The back of a robot fingertip needs a smooth cover that takes knocks but no grip load; 1,000 are needed a year. It goes over a bone 15.2 mm wide that starts 4.7 mm short of the tip joint's axis and ends 35.2 mm past it, and its rim meets a pad 5 mm to the palm side of that axis. Beyond the pad a rubber skin starts 5.5 mm to the palm side; it floats on a touch sensor, so the cover must not touch it. Two 1.6 mm tapping screws come through the pad and the bone from the palm side, 11 mm along and 5.9 mm to each side; the bone's back is 1 mm behind the axis there, and the screws stand 3.8 mm out of it. The next cover ends in a hollow arc of 8.0 mm radius about the joint, and must stay clear as it bends.

A thousand a year of one small shape pays for a two-plate mould. PC-ABS is tough enough for knocks and takes thread-forming screws.

The wall is 1.1 mm at the sides and back and thickens to about 1.35 mm along the rounded shoulders. The sides have 1.5° of draft, so they draw straight off the core. With that lean alone, the draft at the rim would fade to about 0.3° round the dome, and the dome's end would have none: it would stand upright from the rim for 3.9 mm outside and 3.5 mm inside. The dome's wall needs at least 1° all the way round, so the cover's sections also lean back from the tip by 1.5°, inside and outside, which is about 0.1 mm at the top of the dome's end. The cover is 20 mm wide at the joint, narrows to about 18 mm, and closes in a dome just over 38 mm from the axis. Round the joint it ends in a lobe of 7.6 mm radius, which keeps 0.4 mm to the neighbour's arc at every angle.

Both screws end in drafted bosses that stand on the bone's back and set the cover's height. Their 1.25 mm pilot holes are 5.8 mm deep, so the screws never touch bottom. A thin rib ties each boss to the side wall. The rim is flat and lies in one plane, 4.9 mm to the palm side of the axis, which leaves 0.1 mm to the pad and 0.6 mm to the skin. The parting line follows it and steps up round the lobe, and the gate is on the rim beside the joint.

CAD program (build123d, mm):

```python
"""Distal shell."""

import math
from bisect import bisect
from collections import namedtuple
from functools import cache
from itertools import accumulate
from build123d import *

PROXIMAL, MIDDLE, DISTAL = 44, 26, 38.5
MCP_ANCHOR = (-7.6, 6.7)
SHELL_WALL = 1.1
PAD_RIM = -4.2
PROXIMAL_SCREWS = [(x, z) for z in (17, 26.5) for x in (-5.2, 5.2)]
MIDDLE_SCREWS, DISTAL_SCREWS = [(-5.9, 12.5), (5.9, 12.5)], [(-5.9, 11), (5.9, 11)]
PROXIMAL_SEAT, MIDDLE_SEAT, DISTAL_SEAT = 3.5, 0.5, 1  # where the covers' bosses bear
TIP_FRONT = -5
PROXIMAL_ROWS = [(-10, 10.5, 9.9, 6), (18, 10.7, 10.3, 6.3), (53, 10.5, 9.7, 6)]
MIDDLE_ROWS = [(0, 10.1, 9.7, 6), (13, 10, 9.6, 6), (27, 9.8, 9.2, 6)]
DISTAL_ROWS = [(-9, 10, 9.3, 4.5), (4, 10, 9.2, 4.5), (16, 9.7, 8.8, 4), (26, 9.4, 8.3, 3.6), (DISTAL, 9.2, 8, 3.4)]
Y = Vector(0, 1, 0)
ON_FLOOR = (Align.CENTER, Align.CENTER, Align.MIN)


def sin(angle):
    return math.sin(math.radians(angle))


def cos(angle):
    return math.cos(math.radians(angle))


def arm(radius, angle, z=0):
    """(y, z) of a pin at that radius from a joint at z, turned from the link's direction toward its back."""
    return radius * sin(angle), z + radius * cos(angle)


def side(x=0):
    """Sketch in (y, z); extrudes toward +x."""
    return Plane.YZ.offset(x)


def front(y=0):
    """Sketch in (x, z); extrudes toward the palm side, -y."""
    return Plane.XZ.offset(-y)


def closed(corners):
    """A face from corners (start, middle or None, end): arcs joined by straight lines."""
    edges = []
    for (a, m, b), (following, _, _) in zip(corners, corners[1:] + corners[:1]):
        if m is not None:
            edges.append(Edge.make_three_point_arc(a, m, b))
        if (following - b).length > 1e-6:
            edges.append(Edge.make_line(b, following))
    return Face(Wire(edges))


def outline(*points):
    """A polygon through (u, v), or (u, v, radius) for a rounded corner."""
    corners = []
    for before, here, after in zip(points[-1:] + points[:-1], points, points[1:] + points[:1]):
        p = Vector(*here[:2])
        if len(here) == 2 or not here[2]:
            corners.append((p, None, p))
            continue
        u, v = (Vector(*before[:2]) - p).normalized(), (Vector(*after[:2]) - p).normalized()
        half = math.acos(u.dot(v)) / 2
        leg = here[2] / math.tan(half)
        corners.append((p + u * leg, p + (u + v).normalized() * (here[2] / math.sin(half) - here[2]), p + v * leg))
    return closed(corners)


def window(u0, v0, u1, v1, r=0):
    return outline((u0, v0, r), (u1, v0, r), (u1, v1, r), (u0, v1, r))


Bore = namedtuple("Bore", "kind d at way depth through mouth", defaults=(True, 0))
COARSE = {1.6: 0.35, 2: 0.4, 2.5: 0.45, 3: 0.5, 4: 0.7, 6: 1}


def pilot_depth(hole):
    return hole.depth + 1.5 * COARSE[hole.d] + 0.1


def bores(holes):
    """What the holes take away."""
    cutters = []
    for h in holes:
        r = h.d / 2
        points = [(0, 0), (h.mouth / 2, 0), (r, h.mouth / 2 - r)] if h.mouth else [(0, 0), (r, 0)]
        points.append((r, h.depth))
        if h.kind == "tap" and not h.through:
            core = r - COARSE[h.d] / 2
            points += [(core, h.depth), (core, pilot_depth(h)), (0, pilot_depth(h) + core * 0.36)]
        elif h.kind == "ream" and not h.through:
            core = r - 0.075
            points += [(core, h.depth), (core, h.depth + 0.6), (0, h.depth + 0.6 + core * 0.36)]
        else:
            points.append((0, h.depth + 0.6 * r * (h.kind == "drill" and not h.through)))
        half = Face(Wire.make_polygon([(u, 0, v) for u, v in points]))
        cutters.append(Plane(h.at, z_dir=h.way).location * Solid.revolve(half, 360, Axis.Z))
    return cutters


def drill(holes):
    """Cuts the holes into the part that is being built."""
    if holes:
        add(bores(holes), mode=Mode.SUBTRACT)


def between(rows, at):
    """The row at that place, on curves through the given rows that never overshoot them."""
    rates = [[(v - u) / (b[0] - a[0]) for u, v in zip(a, b)] for a, b in zip(rows, rows[1:])]
    slopes = [rates[0], *([2 * p * q / (p + q) if p * q > 0 else 0 for p, q in zip(a, b)] for a, b in zip(rates, rates[1:])), rates[-1]]
    k = min(max(bisect([r[0] for r in rows], at) - 1, 0), len(rows) - 2)
    h = rows[k + 1][0] - rows[k][0]
    t = (at - rows[k][0]) / h
    return [(1 + 2 * t) * (1 - t) ** 2 * a + t * (1 - t) ** 2 * h * p + t * t * (3 - 2 * t) * b + t * t * (t - 1) * h * q
            for a, b, p, q in zip(rows[k], rows[k + 1], slopes[k], slopes[k + 1])]


def spaced(points, count):
    """count + 1 points at even steps along a line through the given ones."""
    run = [0, *accumulate(math.dist(a, b) for a, b in zip(points, points[1:]))]
    spots = [(bisect(run, s := run[-1] * k / count) - 1, s) for k in range(1, count)]
    inner = [Vector(points[i]) + (Vector(points[i + 1]) - Vector(points[i])) * ((s - run[i]) / (run[i + 1] - run[i])) for i, s in spots]
    return [Vector(points[0]), *inner, Vector(points[-1])]


def arch(z, x0, x1, rim, top, fullness, draft):
    """A section that rises from the rim to the top; fullness 2 is an ellipse, 6 nearly square. With draft its sides lean in and its plane leans back, so that a dome's end draws too."""
    half, lean, count = (x1 - x0) / 2, (top - rim) * sin(draft), 16
    rise = [abs(sin(t / 2)) ** (2 / fullness) if 0 < t < 360 else 0 for t in range(361)]
    points = spaced([((x0 + x1) / 2 + (half - lean * r) * math.copysign(abs(cos(t / 2)) ** (2 / fullness), cos(t / 2)), rim + (top - rim) * r, z - lean * r) for t, r in enumerate(rise)], count)
    ways = [Vector(-lean, way * (top - rim), -way * lean).normalized() * (points[1] - points[0]).length for way in (1, -1)]
    return Wire([Edge.make_spline(points, ways, parameters=list(range(count + 1)), scale=False), Edge.make_line(points[-1], points[0])])


def vault(rows, rim, count, draft=0):
    """A smooth solid along z through rows (z, x0, x1, top, fullness), lofted at even steps."""
    run = [0, *accumulate(math.hypot(b[0] - a[0], max(abs(v - u) for u, v in zip(a[1:4], b[1:4]))) for a, b in zip(rows, rows[1:]))]
    even = [between([(s, *r) for s, r in zip(run, rows)], run[-1] * k / count)[1:] for k in range(count + 1)]
    return Solid.make_loft([arch(z, x0, x1, rim, top, fullness, draft) for z, x0, x1, top, fullness in even])


@cache
def nail_body(wall=0):
    """The fingertip's cover, closed by a dome, or with a wall the room inside it."""
    rows = [(z, wall - half, half - wall, top - wall, fullness) for z, half, top, fullness in DISTAL_ROWS]
    rows[0] = (rows[0][0] - wall, *rows[0][1:])
    _, _, half, top, fullness = rows.pop()
    dome = 7
    for angle in (0, 15, 30, 45, 60, 72, 82):
        rows.append((DISTAL - dome + (dome - wall) * sin(angle), -half * cos(angle), half * cos(angle), TIP_FRONT + (top - TIP_FRONT) * cos(angle) ** 0.6, fullness))
    return vault(rows, TIP_FRONT - 0.5 - wall / 2, 24, 1.5)


def finger_body(rows, wall=0):
    """A finger cover's drafted, round-backed body, or with a wall the room inside it."""
    sections, low = [], -12 - wall
    for k, (z, half, top, r) in enumerate(rows):
        wide, narrow = half - wall - low * sin(1), half - wall - top * sin(1)
        shape = outline((wide, low), (narrow, top - wall, r - wall), (-narrow, top - wall, r - wall), (-wide, low))
        sections.append(Pos(0, 0, z + (k - 1) * wall) * shape.outer_wire())
    return Solid.make_loft(sections)


MCP_LOBE, PIP_LOBE, DIP_LOBE, LOBE_GAP = 8.5, 7.7, 7.6, 0.4


def proximal_shell_side():
    with BuildSketch(side()) as profile:
        add(outline((12, 2), (0, 0), (0.1 - MCP_LOBE, 0), (0.1 - MCP_LOBE, MCP_ANCHOR[1] + 0.5, 2), (-7, 8.6), (PAD_RIM + 0.2, 11.8), (PAD_RIM + 0.2, 31.2), (-6.6, 34.1), arm(PIP_LOBE - 0.1, -110, PROXIMAL), (0, PROXIMAL + 1.5), (12, PROXIMAL + 0.8)))
        Circle(MCP_LOBE)
        with Locations((0, PROXIMAL)):
            Circle(PIP_LOBE)
    return profile.sketch


def middle_shell_side():
    start, end = PIP_LOBE + LOBE_GAP, MIDDLE - DIP_LOBE - LOBE_GAP
    with BuildSketch(side()) as profile:
        add(outline((12, 1.6), (0.5, 1.2), (0.5, start - 0.1), (PAD_RIM + 0.2, start + 0.5), (PAD_RIM + 0.2, end - 0.5), (0.5, end + 0.1), (0.5, MIDDLE - 0.5), (12, MIDDLE - 0.9)))
        Circle(start, mode=Mode.SUBTRACT)
        with Locations((0, MIDDLE)):
            Circle(MIDDLE - end, mode=Mode.SUBTRACT)
    return profile.sketch


def distal_shell_side():
    with BuildSketch(side()) as profile:
        add(outline((12, 1.5), (TIP_FRONT, 0), (TIP_FRONT, DISTAL + 2), (12, DISTAL + 2)))
        Circle(DIP_LOBE)
        add(window(-12, -12, TIP_FRONT + 0.1, DISTAL + 4), mode=Mode.SUBTRACT)
    return profile.sketch


def shell_bosses(screws, seat, clip, joined):
    """Drafted bosses for the pad's screws, with their pilot holes; joined ones have a rib to the side wall."""
    with BuildPart() as bosses:
        for x, z in screws:
            with Locations(Plane((x, seat, z), z_dir=Y)):
                Cone(1.5, 1.7, 12 - seat, align=ON_FLOOR)
            if joined:
                for y, width in ((seat + 0.5, 0.7), (12, 0.95)):
                    with BuildSketch(front(y)):
                        with Locations((x + math.copysign(2.5, x), z)):
                            Rectangle(5, width)
                loft()
        add(clip, mode=Mode.INTERSECT)
        drill([Bore("drill", 1.25, (x, seat, z), Y, 4.8 + joined) for x, z in screws])
    return bosses.part


def shell_bodies(which):
    """Outer body, room, side profile and bosses of a finger cover."""
    body, profile, screws, seat = {"proximal": (lambda wall: finger_body(PROXIMAL_ROWS, wall), proximal_shell_side, PROXIMAL_SCREWS, PROXIMAL_SEAT),
                                   "middle": (lambda wall: finger_body(MIDDLE_ROWS, wall), middle_shell_side, MIDDLE_SCREWS, MIDDLE_SEAT),
                                   "distal": (nail_body, distal_shell_side, DISTAL_SCREWS, DISTAL_SEAT)}[which]
    return body(0), body(SHELL_WALL), profile(), shell_bosses(screws, seat, body(SHELL_WALL / 2), which != "proximal")


which = "distal"

outer, room, profile, bosses = shell_bodies(which)
with BuildPart() as shell:
    add(outer)
    add(room, mode=Mode.SUBTRACT)
    add(bosses)
    extrude(profile, amount=15, both=True, mode=Mode.INTERSECT)

result = shell.part
```
